Between the ram of an eyelet press and its hollow upper die sits a cap that closes the die, joins it to the ram and passes on up to 4.9 kN. The ram is 14 mm across, with a 1/4-20 UNC thread 12 mm deep in its end; the die body is 19 mm across with a 10 mm bore, and, measured down from its upper end, an M4 cone-point screw comes through its wall at 3 mm and must turn the cap with the body, while a gripping pin inside rises to 7.5 mm and the 4 mm ball on it to about 5.1 mm. A spring 4 mm across must be held centred inside, with its upper end at 1.5 mm; 4,000 caps a year.

The load should pass through flat faces and leave the thread free of it. A collar 15 mm across and 1.5 mm thick therefore sits between the ram's end and the die body. The ring where both bear on it is about 61 mm², so 4.9 kN gives 80 MPa, easy for C45. The cap is turned and threaded in a lathe, then blackened.

Above the collar stands a 9.5 mm stud, with a relief 2 mm wide behind the thread so that the collar seats fully. Below it a 9.9 mm plug fills the die's bore for 7 mm, which stays clear of the pin that rises to 7.5 mm.

A 4.5 mm pocket, 5.5 mm deep, holds the spring and gives the ball room to rise. On the plug's side, 3 mm down, a conical dimple takes the screw's point, so turning the body turns the stud. About 1 mm of wall is left between dimple and pocket.

CAD program (OpenSCAD, mm):

```openscad
// Die cap. The collar carries the load. The cap screw's point sits in the plug's dimple, so the die's body turns the stud.

$fn = 96;

CHAMFER = 0.3;
STUD_D = 6.35;
STUD_L = 9.5;
COLLAR_D = 15;
COLLAR_T = 1.5;
PLUG_D = 9.9;
PLUG_L = 7;
DIMPLE_D = 3.3;
RELIEF_D = 4.7;
RELIEF_W = 2;
POCKET_D = 4.5;
POCKET_L = 5.5;
LOCK_D = 4;
LOCK_DROP = 3;
LOCK_ANGLE = 195;
eps = 0.01;

plug = PLUG_D / 2;
stud = STUD_D / 2;
neck = COLLAR_T + RELIEF_W;
tip = COLLAR_T + STUD_L;
lead = stud - RELIEF_D / 2;

module cap() {
    difference() {
        rotate_extrude()
            polygon([
                [0, -PLUG_L], [plug - CHAMFER, -PLUG_L], [plug, CHAMFER - PLUG_L], [plug, 0],
                [COLLAR_D / 2, 0], [COLLAR_D / 2, COLLAR_T],
                [RELIEF_D / 2, COLLAR_T], [RELIEF_D / 2, neck], [stud, neck],
                [stud, tip - lead], [stud - lead, tip], [0, tip]
            ]);
        translate([0, 0, -PLUG_L - eps])
            cylinder(d = POCKET_D, h = POCKET_L + eps);
    }
}

point = (PLUG_D - DIMPLE_D) / 2;

module dimple() {
    rotate([0, 0, LOCK_ANGLE])
        translate([point, 0, -LOCK_DROP])
            rotate([0, 90, 0])
                cylinder(r1 = 0, r2 = LOCK_D / 2, h = LOCK_D / 2);
}

difference() {
    cap();
    dimple();
}
```
